These pins are the main hinges of two toggles that lock a die casting clamp. Each toggle carries 125 kN, along the machine, once per cycle.

Measured from the pin's middle, a hardened steel bush of 36 mm bore fills the centre to 22 mm each way. It swings on the pin by up to 128° and has an oil groove 3 mm wide at its middle. Outside it two steel cheeks, bored 36 mm, reach from 22.2 to 45 mm each way. The pin must stay still in them: one cheek has a 4 mm hole for a 4 x 12 spring pin, 22.5 mm from the axis and square to the load.

Oil arrives at that end through an elbow with a 7 mm long M8 x 1 stud. At the other end a 4 mm washer and an M8 x 16 screw keep the pin in. It must come out for service. We need 600 a year.

The pin works in double shear and as a bearing, so it needs a strong core and a hard skin: 42CrMo4, turned, drilled, induction hardened and ground to 35.94 mm. In the weaker shear plane, where the oil bore runs, 976 mm² remain: 62,500 N / 976 = 64 MPa. With the loads spread evenly, bending reaches 62,500 × (33.6 − 11) / 4,557 mm³ = 310 MPa at the middle.

The body is 90 mm long, flush with both cheeks. A head 53 mm across and 4 mm thick stops it at one side and has the hole for the spring pin. The other end has an M8 thread, 15 mm deep, for the washer's screw.

A 7 mm bore brings oil from the head to the middle, where a 4 mm cross hole feeds the bush's groove. The cross hole points at the spring pin, square to the load. There it opens on the neutral axis, away from the highest bending stress. A 3 mm undercut below the head lets the grinding wheel run out.

CAD program (OpenSCAD, mm):

```openscad
// Toggle pin.

$fn = 96;
eps = 0.01;

RUN = 0.06;
PITCH = 1.25;  // M8
TAP_DRILL = 6.8;
POINT = 0.3;  // height of a drill's point, in diameters
PIN_D = 36;
PIN_HEAD = 4;
KEY_D = 4;
KEY_R = 22.5;
TOGGLE_Y = 45;
OIL_THREAD = 8;
OIL_WAY = 7;
OIL_HOLE = 4;

function arc(centre, r, from, to, steps = 12) =
    [for (i = [0 : steps])
        let (a = from + (to - from) * i / steps)
        centre + r * [cos(a), sin(a)]];

// Along z, from the open start of the span to its end.
module drill(d, span, point = 0) {
    depth = abs(span[1] - span[0]);
    translate([0, 0, span[0]])
        rotate([span[1] > span[0] ? 0 : 180, 0, 0])
            rotate_extrude()
                polygon([[0, -eps], [d / 2, -eps], [d / 2, depth], [0, depth + point * d]]);
}

// A hole drilled from the start of the span to its end, with the drill's point beyond.
module blind(d, span) {
    drill(d, span, POINT);
}

// A blind thread over the span, in a core hole that is three pitches deeper.
module tapped(d, span) {
    deeper = round(3 * PITCH) * sign(span[1] - span[0]);
    blind(TAP_DRILL, [span[0], span[1] + deeper]);
    drill(d, span);
}

// The pin with its head, and a groove with rounded corners under the head.
module pin_body(d) {
    end = TOGGLE_Y;
    r = (d - RUN) / 2;
    head = KEY_R + KEY_D;
    root = (d - 1.2) / 2;
    corner = 0.5;
    rotate_extrude()
        polygon(concat(
            [[0, -end], [r - 0.8, -end], [r, 2 - end], [r, end - 3]],
            arc([root + corner, end - 3 + corner], corner, 270, 180),
            arc([root + corner, end - corner], corner, 180, 90),
            [[head, end], [head, end + PIN_HEAD - 0.5],
             [head - 0.5, end + PIN_HEAD], [0, end + PIN_HEAD]]
        ));
}

// Oil comes in at the head and leaves in the middle of the bush, on the pin's neutral axis.
module headed_pin(d) {
    end = TOGGLE_Y;
    difference() {
        pin_body(d);
        tapped(8, [-end, 15 - end]);
        blind(OIL_WAY, [end + PIN_HEAD, -2]);
        drill(OIL_THREAD, [end + PIN_HEAD, end + PIN_HEAD - 9]);
        rotate([90, 0, 0])
            cylinder(d = OIL_HOLE, h = 2 * d, center = true);
    }
}

difference() {
    headed_pin(PIN_D);
    translate([0, KEY_R, 0])
        drill(KEY_D, [TOGGLE_Y, TOGGLE_Y + PIN_HEAD + eps]);
}
```
